A robot's camera box rides outside a column and its lift carriage inside; this piece joins them through a 28 mm wide slot and holds the drive belt's two ends. Datums are the carriage plate's rear face, its lower edge and the slot's centre. The belt, 25 mm wide and 1.74 mm thick without teeth, lies on the plate with its teeth in slots up to 60 mm height. M5 threads open at ±18.5 mm, 12 and 48 mm up. The column's sheet starts 14.7 mm behind the plate. The box's inner wall stands 5 mm left of centre, with M5 clearance holes 55 mm out, 29 and 51 mm up. Leads pass above 62 mm. The box's centre is 87 mm out, and it reaches 143 mm out and 106 mm to either side; it weighs 30 N with its payload, and a person may lean on any part of it with 200 N. 150 a year.

One piece does both jobs: a foot that clamps the belt, and a blade that carries the box. It is milled from 6061 bar in three set-ups and anodised black, as it shows in the slot.

The foot is 50 x 60 mm and 9.7 mm thick, so 5 mm stays free before the column's sheet. A groove 26 mm wide and 1.74 mm deep matches the belt's back. The foot therefore seats on the plate and keeps the teeth in their slots without crushing the belt. Four countersunk screws stay flush.

The blade is 10 mm thick, 40 mm high and reaches 62 mm out, with two M5 threads across it. A lean on the box's far edge plus the weight gives 200 x 0.133 + 30 x 0.077 = 29 N m at the foot, or 11 MPa. A lean at the box's end twists the blade with 21.2 N m, or 19 MPa.

The model, in build123d:

```python
"""Slot blade. The origin lies on the carriage plate's rear face at the slot's centre, 40 mm above the plate's lower edge; x points right, y up and z to the rear."""

from build123d import *

RIGHT = (-1, 0, 0)
REAR = (0, 1, 0)
SIDES = (1, -1)
ON, UNDER = (Align.CENTER, Align.CENTER, Align.MIN), (Align.CENTER, Align.CENTER, Align.MAX)
T48 = 4.76
T64 = 6.35
CLEAR = {3: 3.4, 4: 4.5, 5: 5.5, 6: 6.6, 8: 9}
LOWER_Z = 118
LOWER_TOP = LOWER_Z + T48
BASE_POST_L = 70
UPPER_Z = LOWER_TOP + BASE_POST_L
UPPER_TOP = UPPER_Z + T48
BUFFER = 15
BEAM_D = 40
BEAM_Y = 43
BEAM_REAR = BEAM_Y + BEAM_D / 2
GUIDE_H = 30
RAISED = 115
LOWEST = UPPER_TOP + BUFFER
CARRIAGE_Y = BEAM_REAR + GUIDE_H
CARRIAGE_Z = LOWEST + RAISED
BELT_PITCH = 5
BELT_W = 25
BELT_BACK = 1.17
BELT_LAND = 0.57
BLADE_Z, BLADE_H, BLADE_W, BLADE_FOOT, BLADE_T, BLADE_L = 40, 40, 50, 9.7, 10, 62  # its middle above the carriage's foot
CLAMP_H = 12 * BELT_PITCH  # the blade's foot holds six teeth of each end of the belt
CLAMP_Y = CLAMP_H / 2 - BLADE_Z


def grid(middle, pitch):
    """The corners of a rectangle; two points if one pitch is 0."""
    return sorted({(middle[0] + i * pitch[0] / 2, middle[1] + j * pitch[1] / 2) for i in SIDES for j in SIDES})


def on(frame, spots, z=0, over=False):
    return [frame * Pos(x, y, z) * Rot(180 * over, 0, 0) for x, y in spots]


def sunk(places, depth, over=False):
    return [p * Pos(0, 0, -depth) * Rot(180 * over, 0, 0) for p in places]


def across(s, x, y, z):
    """A place whose z points to the left (1) or right (-1), with y up."""
    return Location(Plane((x, y, z), (0, s, 0), (s, 0, 0)))


def behind(x, y, z):
    return Location(Plane((x, y, z), RIGHT, REAR))


BLADE_AT = behind(0, CARRIAGE_Y + T64, CARRIAGE_Z + BLADE_Z)
BLADE_SCREWS = on(BLADE_AT, grid((0, CLAMP_Y), (37, 36)), BLADE_FOOT)
BOX_SCREWS = [across(1, BLADE_T / 2 + T48, CARRIAGE_Y + T64 + BLADE_L - 7, CARRIAGE_Z + BLADE_Z + k * 11) for k in SIDES]


def drill(places, d, depth, frame=Pos(), sink=0):
    """Holes under these places, in a piece that stands at frame; sink is the diameter of a 90 degree countersink."""
    places = [frame.inverse() * p for p in places]
    with Locations(*sunk(places, -0.5)):
        Cylinder(d / 2, depth + 0.5, align=UNDER, mode=Mode.SUBTRACT)
    if sink:
        with Locations(*places):
            Cone(0, sink / 2, sink / 2, align=UNDER, mode=Mode.SUBTRACT)


BELT_GROOVE = (BELT_W + 1, BELT_LAND + BELT_BACK)

with BuildPart() as blade:
    Box(BLADE_T, BLADE_H, BLADE_L, align=ON)
    with Locations((0, CLAMP_Y)):
        Box(BLADE_W, CLAMP_H, BLADE_FOOT, align=ON)
        Box(BELT_GROOVE[0], CLAMP_H, BELT_GROOVE[1], align=ON, mode=Mode.SUBTRACT)  # holds the belt's teeth in the carriage plate's slots
    drill(BLADE_SCREWS, CLEAR[5], BLADE_FOOT, BLADE_AT, 11.2)
    drill(BOX_SCREWS, 5, BLADE_T + T48, BLADE_AT)

result = blade.part
```
